A robot's forearm turns on a long hollow shaft, and this fixed piece joins the elbow to the shaft's front bearing. From the elbow's Ø128 front face as datum, the elbow offers a recess Ø118 and 2 mm deep, six M5 screws from inside on Ø104 (35° and 67° above and 67° below level, both sides) and a Ø4 hole at the top for a pin that is pressed into this piece; the 70 × 100 × 16 bearing starts at 229 mm, a 70 × 100 × 8 seal lies ahead of it, and the turning Ø118 forearm begins at 255.6 mm. Inside, a Ø90 flange turns as far as 44 mm and a Ø76 shaft beyond; bending reaches 390 N m, coolant sprays the outside, and 400 are needed a year.

390 N m is little for a tube this wide. With 5 mm walls at Ø118 the stress is 390,000 / 48,100 = 8 N/mm², so I choose the wall for pouring, not for strength. A356, sand cast round a core, suits a hollow piece with thick ends at 400 a year.

It is 257 mm long with its 2.3 mm spigot and tapers from Ø128 to Ø118, to meet both neighbours flush with a 0.6 mm gap at the forearm. At both ends the bore closes to 93 mm: behind, that gives metal for the M5 threads and still passes the Ø90 flange; in front, it leaves a shoulder for the bearing.

The bearing seat is 99.96 mm, so that it still grips when the aluminium warms. At the rear, the spigot bears on its end, where the screws pull; the outer shoulder stands 0.3 mm off the elbow, so the two faces don't fight. That gap lets coolant in as far as the spigot, so flange sealant goes on the spigot's end.

The model, in build123d:

```python
"""Tube. z = 0 lies in the elbow's front face, z runs toward the forearm, and the top is at +y."""

import math
from functools import cache
from typing import NamedTuple
from build123d import *

OFFSET = 87  # from the elbow's own axis up to the forearm's
WIDE_PLAY = 0.12
TIGHT = 0.0004  # of its diameter: a bearing's seat in aluminium still grips it 40 K above the room
MARK_D = 2
MARK_L = 6
NOSE_X, NOSE_R = 142, 64
TUBE_END, TUBE_R = 397, 59
NOSE_T = 10
TUBE_WALL = 5
TUBE_BORE = 93
TUBE_SPIGOT = 118
TUBE_RELIEF = 0.3  # the tube bears on the end of its spigot, where its screws are; its shoulder stands so far off the elbow


class Bearing(NamedTuple):
    name: str
    bore: float
    d: float
    width: float
    grams: int


BEARING_4 = Bearing("ball bearing 6914-2RS C3 70x100x16", 70, 100, 16, 340)
SEALS = {1: (175, 215, 15), 2: (159, 169, 6), 3: (110, 142, 12), 4: (70, 100, 8), 5: (70, 90, 7), 6: (60, 80, 6)}  # shaft, bore, width, for each of the robot's joints; the forearm turns on the fourth
J4_X = 138
THREAD = {3: 0.5, 4: 0.7, 5: 0.8, 6: 1, 8: 1.25}
CLEAR = {3: 3.4, 4: 4.5, 5: 5.5, 6: 6.6, 8: 9}
SINK = {3: 6, 4: 8, 5: 10, 6: 11, 8: 15}
DOWEL_L = {3: 12, 4: 10, 6: 18, 8: 20, 10: 22, 16: 35}  # ISO 2338
POINT = math.tan(math.radians(20))  # a 140 degree drill


def rounded(corners):
    """A polygon of (x, y) or (x, y, radius) corners, as a face that looks up."""
    ends = []
    for k, (x, y, *r) in enumerate(corners):
        p = Vector(x, y)
        if not any(r):
            ends.append((p, p, p))
            continue
        a, b = ((Vector(*corners[j % len(corners)][:2]) - p).normalized() for j in (k - 1, k + 1))
        half = math.radians(a.get_angle(b)) / 2
        run = r[0] / math.tan(half)
        ends.append((p + a * run, p + (a + b).normalized() * (r[0] / math.sin(half) - r[0]), p + b * run))
    edges = []
    for (a, m, b), (c, _, _) in zip(ends, ends[1:] + ends[:1]):
        edges += [Edge.make_three_point_arc(a, m, b)] if a != b else []
        edges += [Edge.make_line(b, c)] if (c - b).length > 1e-6 else []
    face = Face(Wire(edges))
    return face if face.normal_at().Z > 0 else -face


def polar(r, angle):
    return r * math.cos(math.radians(angle)), r * math.sin(math.radians(angle))


def half_section(points):
    return Plane.XZ * rounded(points)


def ring(pcd, angles):
    return [polar(pcd / 2, a) for a in angles]


def both_sides(points):
    return [(way * x, y) for x, y in points for way in ((1, -1) if x else (1,))]


def ahead(x, z=0):
    """The plane at x that looks toward +x: points in it read (y, z)."""
    return Plane((x, 0, z), x_dir=(0, 1, 0), z_dir=(1, 0, 0))


def level(z, x=0):
    return Plane((x, 0, z))


def back(plane):
    """The same plane seen from behind; its own y is kept."""
    return Plane(plane.origin, x_dir=-plane.x_dir, z_dir=-plane.z_dir)


def carried(place, plane):
    return Plane((place.location if isinstance(place, Plane) else place) * plane.location)


def rod(plane, d, length, x=0, y=0):
    """A round bar that rises from the plane, or sinks into it if the length is negative."""
    return Solid.make_cylinder(d / 2, abs(length), carried(plane, Plane((x, y, min(length, 0)))))


def spun(plane, points):
    return plane * Solid.revolve(half_section(points), 360, Axis.Z)


class Holes(NamedTuple):
    """Holes that sink into a plane. kind: drill, tap, ream, or flat for a flat floor."""
    at: Plane
    points: list
    d: float
    depth: float
    kind: str = "drill"
    through: bool = False

    @property
    def drilled(self):
        return self.depth + (0 if self.through else {"tap": 2 * THREAD.get(self.d, 0), "ream": 1}.get(self.kind, 0))

    @property
    def core(self):
        return {"tap": round(self.d - THREAD.get(self.d, 0), 2), "ream": self.d - (0.25 if self.d > 13 else 0.2)}.get(self.kind, self.d)

    def solids(self):
        r, c = self.d / 2, self.core / 2
        floor = [(0, -self.depth)] if self.through or self.kind == "flat" else [(c, -self.depth), (c, -self.drilled)] * (c < r) + [(0, -self.drilled - c * POINT)]
        hole = spun(Plane.XY, [(0, 0), (r, 0), (r, -self.depth), *floor])
        return [self.at.location * Pos(x, y) * hole for x, y in self.points]


class Seat(NamedTuple):
    """A round seat that sinks into a plane, with its lead-in; boss: the diameter that is left standing in it."""
    at: Plane
    d: float
    depth: float
    lead: float = 0.5
    boss: float = 0

    def solids(self):
        r, b, c = self.d / 2, self.boss / 2, self.lead
        inside = [(b, -self.depth), (b, -c), (b - c, 0)] if b and c else [(b, -self.depth), (b, 0)]
        return [spun(self.at, ([(r + c, 0), (r, -c)] if c and not b else [(r, 0)]) + [(r, -self.depth), *inside])]


class Dowel(NamedTuple):
    """A pin that clocks a ring of screws; half of it is pressed into the piece below the plane."""
    at: Plane
    point: tuple
    d: int

    @property
    def length(self):
        return DOWEL_L[self.d]

    def on(self, place):
        return self._replace(at=carried(place, self.at))

    def reversed(self):
        return self._replace(at=back(self.at), point=(-self.point[0], self.point[1]))

    def below(self, through=0):
        return Holes(self.at, [self.point], self.d, through or self.length / 2, "ream", bool(through))

    def above(self):
        return Holes(back(self.at), [(-self.point[0], self.point[1])], self.d, self.length / 2 + 0.5, "ream")

    def clear(self, thick):
        return self._replace(at=self.at.offset(thick)).below(thick)


class Bolts(NamedTuple):
    """Screws whose thread starts in the plane; their heads bear grip above it."""
    at: Plane
    points: list
    m: int
    grip: float
    length: int
    kind: str = "Screw"

    def on(self, place):
        return self._replace(at=carried(place, self.at))

    def tapped(self, through=0):
        return Holes(self.at, self.points, self.m, through or round(self.length - self.grip + 2 * THREAD[self.m], 1), "tap", bool(through))

    def clear(self, past=0):
        return Holes(self.at.offset(self.grip), self.points, CLEAR[self.m], self.grip + past, through=True)

    def sunk(self, height):
        return Holes(self.at.offset(self.grip + height), self.points, SINK[self.m], height, "flat")

    def bosses(self, d, length, start=0):
        return [rod(self.at.offset(start), d, length, x, y) for x, y in self.points]

    def dowel(self, d, angle=0):
        return Dowel(self.at, polar(math.hypot(*self.points[0]), angle), d)


def mark(plane, x, y, length=MARK_L):
    return Holes(plane, [(x, y)], MARK_D, length, "flat")


def tight(bearing):
    return round(bearing.d * (1 - TIGHT), 2)


def machine(cuts):
    """Takes the machined features out of the part that is being built."""
    for cut in cuts:
        add(cut.solids(), mode=Mode.SUBTRACT, clean=False)


TUBE_BOLTS = Bolts(back(ahead(NOSE_X - 2, OFFSET)), both_sides(ring(104, (-67, 35, 67))), 5, NOSE_X - 2 - J4_X + NOSE_T, 22)
TUBE_PIN = TUBE_BOLTS.dowel(4, 90)
TUBE_L = TUBE_END - NOSE_X
ON_TUBE = ahead(NOSE_X, OFFSET)
BEARING_4_Z = TUBE_L - 2 - SEALS[4][2] - BEARING_4.width


def tube_skin():
    return spun(Plane.XY, [(0, -2), (NOSE_R, -2), (NOSE_R, 6), (TUBE_R + 0.5, TUBE_L * 0.6, 900), (TUBE_R, TUBE_L), (0, TUBE_L)])


def tube_room():
    r = TUBE_BORE / 2
    return spun(Plane.XY, [(0, -2), (r, -2), (r, 14), (NOSE_R - TUBE_WALL - 1, 26, 8), (TUBE_R - TUBE_WALL + 0.3, TUBE_L * 0.6), (TUBE_R - TUBE_WALL, BEARING_4_Z - 12, 8), (r, BEARING_4_Z - 4), (r, TUBE_L), (0, TUBE_L)])


TUBE_CUTS = {"rear": [Seat(back(level(-2)), 2 * NOSE_R + 8, 2 + TUBE_RELIEF, 0.5, TUBE_SPIGOT - WIDE_PLAY), TUBE_BOLTS.on(ON_TUBE.location.inverse()).tapped(), TUBE_PIN.on(ON_TUBE.location.inverse()).below()],
             "front": [Seat(level(TUBE_L), tight(BEARING_4), TUBE_L - BEARING_4_Z, 1), mark(level(TUBE_L), -TUBE_R, 0)]}


@cache
def make_tube():
    with BuildPart() as tube:
        add(tube_skin())
        add(tube_room(), mode=Mode.SUBTRACT)
        machine(sum(TUBE_CUTS.values(), []))
    return tube.part


result = make_tube()
```
